A small pinion has to sit well ahead of a motor's shaft end, and it must come off with hand tools when worn. Design the piece between them.

All distances run forward from the motor's mounting face. The shaft is 19 h6 from 3 mm to its end at 35 mm; behind 3 mm it widens to 20 mm. Its 6 mm key lies from 6 to 31 mm and stands 2.5 mm proud. At 90 degrees to the key the shaft has a flat, 8.5 mm from the axis, from 4.5 to 30.5 mm. A shaft seal's face lies at 1.7 mm. The pinion's teeth must start at 56 mm; behind them it has a plain shank, 15.04 mm across and 19 mm long.

Everything turns in oil inside a 34 mm bore. The tooth force is 828 N at 63 mm, and the peak torque 7.16 N m. 10,000 a year.

This is a stepped tube with two bores that must share one axis, or the pinion runs out. I turn it from quenched and tempered 42CrMo4 and grind both bores in one holding.

The rear bore is 19 mm wide and 32 mm deep. Its floor meets the shaft's end, which puts the front face at 56 mm without adjustment. The front bore is 15 mm, so the shank is pressed in with 0.04 mm. No hand tool draws that fit, so a worn pinion comes off with its sleeve: the rear bore is H6 and slides on the shaft, and a 2.5 mm hex key frees the set screws. The pinion is then changed in a press.

The outside is 30 mm, with a 24 mm collar in front. The keyway is broached and runs out into a 25.4 mm relief at the floor. That leaves a wall of 2.3 mm, the thinnest ring. It sees 828 N x 32 mm = 26 N m, or about 21 MPa.

Two M5 set screws, 16 mm apart, press on the shaft's flat. An M5 x 6 screw ends 0.5 mm below the surface, so nothing catches in the reducer's bore.

The part in build123d (millimetres):

```python
"""Sleeve. Its origin is its rear face, 3 mm ahead of the motor's mounting face, and z points rearward.

SLEEVE_AT and SET_SCREWS_AT count from the mounting face, also rearward."""

from build123d import *

LEAD_IN = 0.5
M5 = 5
SHAFT_END_D, SHAFT_END_L = 19, 35  # the motor's shaft end: 19 h6, its tip 35 from the mounting face, with a key to DIN 6885
DRIVE_KEY = (6, 25, 3.5, 2.8)
SLEEVE_D, SLEEVE_AT, SLEEVE_L, SLEEVE_CONE, SLEEVE_BLEND = 30, -3, 41, 2, 1.5
COLLAR_D, COLLAR_L, COLLAR_CHAMFER = 24, 12, 1
MARK_FROM_FRONT, MARK_W, MARK_DEPTH = 4.8, 0.5, 0.3  # the fine groove round the collar
SET_SCREWS_AT = (-9.5, -25.5)
SET_SCREW_MOUTH = 6
BROACH_RELIEF_D, BROACH_RELIEF_W = 25.4, 4
SHANK_D = 15


def level(z):
    return Plane.XY.offset(z)


def rounded_outline(corners):
    """A sketch through corners (x, y) or (x, y, radius)."""
    with BuildSketch() as outline:
        Polygon(*[c[:2] for c in corners], align=None)
        for x, y, radius in [c for c in corners if any(c[2:])]:
            fillet(outline.vertices().sort_by_distance((x, y, 0))[0], radius)
    return outline.sketch


def half_section(profile):
    return Plane.XZ * rounded_outline([(d / 2, *rest) for d, *rest in profile])


SLEEVE_FRONT, SLEEVE_FLOOR = -SLEEVE_L - COLLAR_L, -SHAFT_END_L - SLEEVE_AT
SLEEVE_SKIN = [(COLLAR_D - 2 * COLLAR_CHAMFER, SLEEVE_FRONT), (COLLAR_D, SLEEVE_FRONT + COLLAR_CHAMFER), (COLLAR_D, -SLEEVE_L - SLEEVE_CONE, SLEEVE_BLEND),
               (SLEEVE_D, -SLEEVE_L, SLEEVE_BLEND), (SLEEVE_D, -LEAD_IN), (SLEEVE_D - 2 * LEAD_IN, 0)]
SLEEVE_BORE = [(SHAFT_END_D + 2 * LEAD_IN, 0), (SHAFT_END_D, -LEAD_IN), (SHAFT_END_D, SLEEVE_FLOOR), (SHANK_D, SLEEVE_FLOOR), (SHANK_D, SLEEVE_FRONT + LEAD_IN),
               (SHANK_D + 2 * LEAD_IN, SLEEVE_FRONT)]
MARK_Z = SLEEVE_FRONT + MARK_FROM_FRONT

with BuildPart() as sleeve:
    revolve(half_section(SLEEVE_SKIN + SLEEVE_BORE), Axis.Z)
    with BuildSketch(level(MARK_Z)):
        Circle(SLEEVE_D / 2)
        Circle(COLLAR_D / 2 - MARK_DEPTH, mode=Mode.SUBTRACT)
    extrude(amount=MARK_W, mode=Mode.SUBTRACT)
    with BuildSketch(level(SLEEVE_FLOOR)):
        Circle(BROACH_RELIEF_D / 2)
    extrude(amount=BROACH_RELIEF_W, mode=Mode.SUBTRACT)
    with BuildSketch():
        Rectangle(DRIVE_KEY[0], SHAFT_END_D / 2 + DRIVE_KEY[3], align=(Align.CENTER, Align.MIN))
    extrude(amount=SLEEVE_FLOOR + BROACH_RELIEF_W, mode=Mode.SUBTRACT)
    with BuildSketch(Plane.YZ):
        with Locations(*[(0, z - SLEEVE_AT) for z in SET_SCREWS_AT]):
            Circle(M5 / 2)
    extrude(amount=SLEEVE_D / 2, mode=Mode.SUBTRACT)
    with Locations(*[Plane((SLEEVE_D / 2, 0, z - SLEEVE_AT), z_dir=(1, 0, 0)).location for z in SET_SCREWS_AT]):
        CounterSinkHole(M5 / 2, SET_SCREW_MOUTH / 2, 1, 90)

result = sleeve.part
```
